The wall of a resin vessel that holds at least 7 litres and stands up to 3 bar of air. It stands on a round stainless floor plate of 238 mm diameter and carries a rim ring of 216 mm outside diameter, whose underside is 290.2 mm above the floor plate. Four pairs of stainless lugs for the lid's swing bolts are welded to its outside, centred 231.7 mm above the floor plate; their inner ends lie 99.9 mm from the axis. Each bolt pulls upward with up to 3.3 kN, from tightening and pressure together, 17 mm outside the wall. The inside is wiped clean between resins. Production is 150 a year.

The lugs fix the outside diameter at 200 mm and the rim fixes the length at 290.2 mm. Pressure asks for little: with a 4.76 mm wall the hoop stress is 0.3 x 190.5/(2 x 4.76) = 6 MPa.

The bolts ask for more. Each pair of lugs brings 3,300 x 17 = 56 N·m into a small patch of wall, so I take 4.76 mm plate and not thin sheet. It also gives the lug welds enough metal to hold their heat without burning through.

The blank is cut by laser from 304, rolled and welded along one seam, which is placed between two pairs of lugs. At 150 a year this needs no tooling. The inside is a plain cylinder of 190.5 mm with no ledges, easy to wipe, and holds 8.3 litres. Polishing comes after welding.

The model, in OpenSCAD:

```openscad
// Tank A shell.

$fn = 192;

P3_16 = 4.76;
P1_4 = 6.35;
P3_8 = 9.53;
SHELL = P3_16;
DECK = 480;
TANK_A_D = 200;
TANK_TOP = 795;
GASKET = 3;
GASKET_SQUEEZE = 0.45;
LID_Z = TANK_TOP - P3_8;
FLANGE_Z = LID_Z - GASKET + GASKET_SQUEEZE - P1_4;
eps = 0.01;

module rod(d, z0, z1) {
    translate([0, 0, z0])
        cylinder(d = d, h = z1 - z0);
}

module tank_shell(d) {
    h = FLANGE_Z - DECK - P1_4;
    difference() {
        rod(d, 0, h);
        rod(d - 2 * SHELL, -eps, h + eps);
    }
}

tank_shell(TANK_A_D);
```
